- Drawer that carries a film wheel into a ball-shaped projector.
- Datum: light axis and channel floor; x toward the back, drawer shut.
- Channel: roof at 3.5; rails at y = ±27.3, narrowing to ±27.1 at x = 24 to 29; flaring open in front of x = −34. Stop face at x = 27.5.
- Each rail has a 1 mm deep pocket to latch in: x = −15.8 to −11.8 at the rail's face, −15.4 to −12.8 at the pocket's floor.
- Channel's front end: 48.7 mm radius round the light axis at the floor, 50.6 at 5.5 lower, cut flat at x = −43.3. The floor slopes down in front of x = −35.
- Film wheel, acetal: 51.4 mm across, 1.9 thick, on a 24.6 mm ring 1.2 high. It must turn freely, top at 3.3.
- Drive gear: 11.4 mm across at (28.2, −10.3).
- Ball: 55 mm radius, centre 18 below the floor; opening 59 × 10.1, centred at −0.3.
- Knob: 9.5 mm ball centred at x = −53.7, height 0.5; socket 4.55 high, 3.35 wide.
- The 24 mm film must come fully outside with the drawer still held. Opening pull: under 8 N.
- 100,000 a year.

One ABS moulding does the work of drawer, bearing and latch. The deck is 54 mm wide and 3.3 thick, 0.2 mm under the roof. A round pocket holds the wheel, and a 24.8 mm hole guides its ring and lets the light through. A notch at the back clears the gear.

For the latch, each side has a spring arm 1.7 mm thick with a bump 11 mm from its root. The rails push the bump in by 0.6 mm, a strain of 3 × 1.7 × 0.6 / (2 × 11²) = 1.3%, which ABS takes for short moments. The bumps then spring out into the pockets, whose front edges keep the arms bent by 0.25 mm, a lasting 0.5%, and so press the shut drawer against its stop.

To free the film, the drawer comes out about 64 mm. The deck's tail would by then have left the rails, so two prongs run on to x = 39 and keep 9 mm inside.

The front follows the ball. A finger recess about 3 mm deep lets the knob sit partly sunk on a flat peg. A slide forms this face.

The part in CadQuery (millimetres):

```python
"""Tray, drawn shut. The origin is the ball's centre, on the light axis and 18 mm below the channel floor."""

import math
import cadquery as cq

BALL_R = 55
DRAFT = 1
SLOT_W, SLOT_H, SLOT_Z = 59, 10.4, 17.7
TRAY_HALF = 27
TRAY_Z = 18
TRAY_TOP = 21.3
SEAT_R = 26
SEAT_Z = 19.4
JOURNAL_R = 12.3
TAIL_X = 27.5
JOURNAL_PLAY = 0.1
PRONG_X, PRONG_W = 39, 3  # two prongs keep the open tray in its channel while the disc is changed
ARM_ROOT, ARM_T, BUMP_X, BUMP_R, BUMP = -25.8, 1.7, -14.8, 1.5, 0.9
RECESS_W, RECESS_H, RECESS_R = 32, 7.3, 48.8
KNOB_R, KNOB_AT, PEG = 4.75, (-53.7, 0, 18.5), (4.4, 3.2)
MODULE = 0.5
CARRIER_TEETH = 100
GEAR_TEETH = 20
GEAR_ANGLE = -20
SLOPE = math.tan(math.radians(DRAFT))


def polar(r, angle):
    return r * math.cos(math.radians(angle)), r * math.sin(math.radians(angle))


GEAR_AT = polar(MODULE * (CARRIER_TEETH + GEAR_TEETH) / 2, GEAR_ANGLE)


def turned(*points, start=0, arc=360):
    """An outline of (r, z) points, turned about Z."""
    body = cq.Workplane("XZ").polyline(points).close().revolve(arc, (0, 0, 0), (0, 1, 0))
    return body.rotate((0, 0, 0), (0, 0, 1), start)


def drafted(outline, depth, taper):
    """A closed outline drawn out along its normal, its sharp corners kept; a negative taper widens it."""
    near = outline.val()
    inset = abs(depth) * math.tan(math.radians(taper))
    far = near.offset2D(-inset, "intersection")[0].moved(cq.Location(outline.plane.zDir * depth))
    return cq.Workplane(obj=cq.Solid.makeLoft([near, far]))


def pin(x, y, r, tip, root):
    """A drafted post, of radius r at the height tip."""
    return turned((0, tip), (r, tip), (r + abs(root - tip) * SLOPE * 0.6, root), (0, root)).translate((x, y, 0))


def slot(inset=0, taper=-0.6):
    """The tray's opening, drafted for the slide that forms it."""
    corner = 1.9
    outline = (
        cq.Workplane("YZ", origin=(-32, 0, SLOT_Z))
        .rect(SLOT_W - 2 * inset - 2 * corner, SLOT_H - 0.3 - 2 * inset - 2 * corner)
        .offset2D(corner)
    )
    return drafted(outline, -BALL_R, taper)


def behind_front(more=0):
    """The room behind the tray's curved front."""
    return turned((0, 10), (52.2 + more, 10), (47.8 + more, TRAY_TOP), (47.8 + more, 26), (0, 26))


def lead_in(x, half):
    return (
        cq.Workplane("XZ")
        .polyline([(x - 1.7, TRAY_Z), (x + 1, TRAY_Z), (x + 1, TRAY_Z + 1.6)])
        .close()
        .extrude(half, both=True)
    )


bottom, edge = SLOT_Z - SLOT_H / 2 + 0.5, TRAY_HALF - ARM_T
gap = [
    (ARM_ROOT, edge - 0.3),
    (ARM_ROOT, edge - 0.7),
    (ARM_ROOT + 0.5, edge - 1),
    (BUMP_X + 2.8, edge - 1),
    (BUMP_X + 2.8, 30),
    (BUMP_X + 1.4, 30),
    (BUMP_X + 1.4, edge),
    (ARM_ROOT + 0.5, edge),
]

front = cq.Workplane("XY").sphere(BALL_R).intersect(slot(0.05, 0.6)).cut(behind_front())

# backs the finger recess
pad = turned(
    (RECESS_R - 1.5, bottom + 0.1),
    (51.5, bottom + 0.1),
    (50, TRAY_Z),
    (RECESS_R - 1.6, TRAY_Z),
    start=158,
    arc=44,
)

top = cq.Workplane("XY", origin=(0, 0, TRAY_TOP))
prong = TRAY_HALF - PRONG_W
deck = (
    top.moveTo(PRONG_X - 92, -TRAY_HALF)
    .lineTo(PRONG_X - 1, -TRAY_HALF)
    .lineTo(PRONG_X, 1 - TRAY_HALF)
    .lineTo(PRONG_X, -prong)
    .lineTo(TAIL_X + 1, -prong)
    .tangentArcPoint((-1, 1))
    .lineTo(TAIL_X, prong - 1)
    .tangentArcPoint((1, 1))
    .lineTo(PRONG_X, prong)
    .lineTo(PRONG_X, TRAY_HALF - 1)
    .lineTo(PRONG_X - 1, TRAY_HALF)
    .lineTo(PRONG_X - 92, TRAY_HALF)
    .close()
)
tray = (
    drafted(deck, TRAY_Z - TRAY_TOP, 0.6)
    .cut(lead_in(PRONG_X, TRAY_HALF))
    .cut(lead_in(TAIL_X, TRAY_HALF - PRONG_W - 0.5))
    .intersect(behind_front(1))
)

for side in (1, -1):  # spring arms, each with its bump and a slight swell before it
    outline = (
        cq.Workplane("XY", origin=(0, 0, TRAY_TOP))
        .polyline([(x, side * y) for x, y in gap][::side])
        .close()
    )
    tray = (
        tray.union(pin(BUMP_X, side * (TRAY_HALF + BUMP - BUMP_R), BUMP_R - 0.03, TRAY_Z, TRAY_TOP))
        .union(pin(BUMP_X - 4, side * (TRAY_HALF - 4.85), 5, TRAY_Z, TRAY_TOP))
        .cut(drafted(outline, TRAY_Z - TRAY_TOP, -0.6))
    )

# cored from below
core = (
    cq.Workplane("XY", origin=(0, 0, TRAY_Z))
    .circle(46.5)
    .circle(SEAT_R + 1.8)
    .extrude(1.5)
    .intersect(
        cq.Workplane("XY", origin=(-50, 0, TRAY_Z)).box(31, 2 * edge - 5, 10, centered=(False, True, True))
    )
)
tray = tray.cut(core)

# the film wheel's seat and the hole for its ring
seat = turned(
    (0, TRAY_Z),
    (JOURNAL_R + JOURNAL_PLAY, TRAY_Z),
    (JOURNAL_R + JOURNAL_PLAY, SEAT_Z),
    (19, SEAT_Z),
    (19, SEAT_Z - 0.2),
    (SEAT_R, SEAT_Z - 0.2),
    (SEAT_R, TRAY_TOP),
    (0, TRAY_TOP),
)
tray = tray.cut(seat)

# notch for the drive gear
notch = cq.Workplane("XY", origin=(GEAR_AT[0] + 5, GEAR_AT[1], TRAY_TOP)).slot2D(10 + 13, 13)
tray = tray.cut(drafted(notch, TRAY_Z - TRAY_TOP, -0.6))

tray = tray.union(front).union(pad)

# finger recess
recess = drafted(
    cq.Workplane("YZ", origin=(-BALL_R, 0, SLOT_Z)).slot2D(RECESS_W + 0.6, RECESS_H + 0.4), 10, 4
).cut(cq.Workplane("XY", origin=(0, 0, 10)).circle(RECESS_R).extrude(16))
tray = tray.cut(recess)

# the knob's seat and peg
peg = cq.Workplane("YZ", origin=(KNOB_AT[0] - 1.5, 0, KNOB_AT[2])).rect(PEG[1], PEG[0])
tray = tray.cut(cq.Workplane("XY").sphere(KNOB_R + 0.1).translate(KNOB_AT)).union(drafted(peg, 7.3, -0.6))

result = tray
```
